Between a carrier's slewing ring and a wheel unit's lift sits the plate that turns with the wheels. From the swivel axis, x along its stop arm:

- **Above:** the ring's inner race, 400 mm bore, with twelve M16 on a 440 mm circle. It weighs on the plate with 156 kN rolling and 284 kN standing.
- **Below:** four guide rods with 70 mm necks and M20 threads, at (±112, ±72), which bring side loads. Spring stacks round them, 140 mm across, bear the weight.
- **Through it:** hose fittings 56 mm across, on the axis; a 20 mm cable near x ±160, one with a 5 mm lead.
- **At x 367.5:** an encoder of 58 mm body, with M6 screws at y ±44.

At ±100° an arm must meet fixed 80 mm posts, 345 mm from the axis at ±120.35°, while the wheels push with 12.4 kN·m. The yearly need is 96.

The rods decide the thickness. They act as levers, so their necks stand in seats 62 mm deep, with the M20 heads on top. In a 75 mm plate 13 mm remain over each seat, and 18 mm with the pilot. It is S355, flame-cut and milled, with the rod seats ground. The springs bear on its underside.

A disc of 490 mm carries the ring. A pilot 5 mm high, 0.1 mm smaller than the ring's bore, centres it.

The arm is 160 mm wide and 440 mm long. With posts at those angles its edges touch at just ±100°, 323 mm out, with 12.4 / 0.323 = 38 kN. Over the short lever from the disc that is only some 11 MPa. The same arm holds the encoder in a 62 mm hole.

The hose fittings pass an 80 mm hole, and the cables two of 64 mm. Their upper edges have 3 mm chamfers, because the lines move there.

CAD program (CadQuery, mm):

```python
"""Tray."""

import cadquery as cq

LEAD_IN = 1
RING_MODULE = 5
RING_TEETH = 118
RING_BORE = 400
RING_SCREW, RING_SCREWS, RING_INNER_PCD = 16, 12, 440
RING_PLAY = 0.1
TRAY_PILOT_H = 5
TRAY_T, TRAY_D, TRAY_ARM_W, TRAY_ARM_L, TRAY_HOLE_D, TRAY_WAY_D, TRAY_WAY_X = 75, 490, 160, 440, 80, 64, 160
TRAY_WAY_CHAMFER = 3
ENCODER_TEETH = 29
ENCODER_D = 58
ENCODER_SCREW = 6
ENCODER_SCREW_Y = 44
ENCODER_X = RING_MODULE * (RING_TEETH + ENCODER_TEETH) / 2
ROD_NECK_D = 70
ROD_SEAT = 62
ROD_X = 112
ROD_Y = 72
ROD_SCREW = 20
CLEAR = {4: 4.5, 5: 5.5, 6: 6.6, 8: 9, 10: 11, 12: 13.5, 14: 15.5, 16: 17.5, 20: 22, 24: 26}  # ISO 273, medium

ENCODER_SPOTS = [(ENCODER_X, s * ENCODER_SCREW_Y) for s in (-1, 1)]
ENCODER_HOLE_D, ENCODER_SINK = ENCODER_D + 4, (11, 35)


def make_tray():
    """Hangs on the ring, in whose bore its pilot sits; its arm carries the encoder and meets the stop posts."""
    pilot = RING_BORE - RING_PLAY
    arm = cq.Workplane("XY").box(TRAY_ARM_L, TRAY_ARM_W, TRAY_T, centered=(False, True, False))
    tray = (
        cq.Workplane("XY")
        .circle(TRAY_D / 2)
        .extrude(TRAY_T)
        .union(arm)
        .edges("|Z")
        .fillet(20)
        .faces(">Z")
        .workplane(origin=(0, 0, 0))
        .circle(pilot / 2)
        .extrude(TRAY_PILOT_H)
        .faces(">Z")
        .edges()
        .chamfer(LEAD_IN)
    )
    tray = (
        tray.faces(">Z")
        .workplane(origin=(0, 0, 0))
        .pushPoints([(0, 0)])
        .cskHole(TRAY_HOLE_D, TRAY_HOLE_D + 2 * TRAY_WAY_CHAMFER, 90)
        .pushPoints([(-TRAY_WAY_X, 0), (TRAY_WAY_X, 0)])
        .cskHole(TRAY_WAY_D, TRAY_WAY_D + 2 * TRAY_WAY_CHAMFER, 90)
        .pushPoints([(ENCODER_X, 0)])
        .hole(ENCODER_HOLE_D)
        .polarArray(RING_INNER_PCD / 2, 180 / RING_SCREWS, 360, RING_SCREWS)
        .hole(CLEAR[RING_SCREW])
    )
    return (
        tray.faces("<Z")
        .workplane(origin=(0, 0, 0))
        .pushPoints(ENCODER_SPOTS)
        .cboreHole(CLEAR[ENCODER_SCREW], *ENCODER_SINK)
        .rarray(2 * ROD_X, 2 * ROD_Y, 2, 2)
        .cboreHole(CLEAR[ROD_SCREW], ROD_NECK_D, ROD_SEAT)
        .faces("<Z")
        .edges("%CIRCLE")
        .filter(lambda e: abs(2 * e.radius() - ROD_NECK_D) < 0.01)
        .chamfer(LEAD_IN)
    )


result = make_tray()
```
